A test trolley stands on two hollow side frames, each with a castor at both ends and a column in the middle. This part is the frame's outer face. Heights are from the floor, x from the frame's middle.

- Join two castor blocks, which begin at x = ±380 and span heights 165 to 245.
- Enclose a column 100 mm wide, held by four M8 bolts at x = ±33, heights 556 and 636. The frame's neck ends at 664.
- Leave room for 3 mm edge strips on both sides of the column.
- Pass an M12 bolt at x = ±348, height 205.
- Share an upward load of 800 N at either castor (x = ±410) with a matching face 50 mm behind.
- Indoor use, painted. Four a year.

The load is small and the outline is large, so I cut the face from 3 mm S235 sheet by laser and let the welded box give the stiffness. No tool is needed for the curves.

The neck is 116 mm wide: 100 for the column, 3 for each edge strip and 5 of play on each side. A radius of 245 mm leads from the neck into the arms, which are 80 mm high at their ends to match the castor blocks. The lower edge arches up by 67.5 mm in the middle, where the neck leaves plenty of depth.

The arm is most stressed about 175 mm from the middle, where it is 88 mm deep. There 800 N x 235 mm on two sheets gives 188,000 / 7,780 mm³ = 24 MPa, even without the edge strips.

Holes of 9 and 13 mm pass the M8 and M12 bolts.

CAD program (build123d, mm):

```python
"""Side cheek."""

from math import cos, radians, sin
from build123d import *

UP = (0, 0, 1)
BOTH = (-1, 1)


def polar(r, angle):
    return r * cos(radians(angle)), r * sin(radians(angle))


PAD_T = 5
TRACK_X = 410
SOCKET_Z, SOCKET_H = 160, 80
SKIN = 3
ARM_LOW, ARM_TOP = PAD_T + SOCKET_Z, PAD_T + SOCKET_Z + SOCKET_H
NECK_X, NECK_TOP, HAUNCH_R = 58, 664, 245
ARCH_R, ARCH_ANGLE, ARCH_FLAT = 400, 23, 10
BREATHER_D, BREATHER_AT = 8, (-88, 290)  # vents the welded box, in its inner cheek
BOSS_L = 60
ARM_END = TRACK_X - BOSS_L / 2
COLUMN_BOLTS = [(s * 33, z) for s in BOTH for z in (556, 636)]
RAIL_X = 348
RAIL_Z = 205


def haunch(inset, side=1):
    """The side frame's upper edge from the neck to the arm's end, moved into the frame by inset."""
    x, z = NECK_X + HAUNCH_R, ARM_TOP + HAUNCH_R
    arc = [(side * (x + u), z + v) for u, v in (polar(HAUNCH_R + inset, a) for a in (180, 225, 270))]
    Line((arc[0][0], NECK_TOP), arc[0])
    ThreePointArc(*arc)
    Line(arc[2], (side * ARM_END, ARM_TOP - inset))


ARCH_RUN = 2 * ARCH_R * sin(radians(ARCH_ANGLE)) + ARCH_FLAT * cos(radians(ARCH_ANGLE))
ARCH_RISE = 2 * ARCH_R * (1 - cos(radians(ARCH_ANGLE))) + ARCH_FLAT * sin(radians(ARCH_ANGLE))


def arch(inset):
    """The side frame's lower edge from end to end, moved into the frame by inset."""
    crown = [(u, ARM_LOW + ARCH_RISE - ARCH_R + v) for u, v in (polar(ARCH_R + inset, 90 + k * ARCH_ANGLE) for k in (1, 0, -1))]
    ThreePointArc(*crown)
    for side in BOTH:
        arc = [(side * (ARCH_RUN + u), ARM_LOW + ARCH_R + v) for u, v in (polar(ARCH_R - inset, 270 - k * ARCH_ANGLE / 2) for k in (2, 1, 0))]
        Line(crown[1 + side], arc[0])
        ThreePointArc(*arc)
        Line(arc[2], (side * ARM_END, ARM_LOW + inset))


vented = False

with BuildPart() as cheek:
    with BuildSketch():
        with BuildLine():
            arch(0)
            Line((-NECK_X, NECK_TOP), (NECK_X, NECK_TOP))
            for side in BOTH:
                haunch(0, side)
                Line((side * ARM_END, ARM_LOW), (side * ARM_END, ARM_TOP))
        make_face()
        with Locations(*COLUMN_BOLTS):
            Circle(4.5, mode=Mode.SUBTRACT)
        with Locations((-RAIL_X, RAIL_Z), (RAIL_X, RAIL_Z)):
            Circle(6.5, mode=Mode.SUBTRACT)
        if vented:
            with Locations(BREATHER_AT):
                Circle(BREATHER_D / 2, mode=Mode.SUBTRACT)
    extrude(amount=SKIN, dir=UP)

result = cheek.part
```
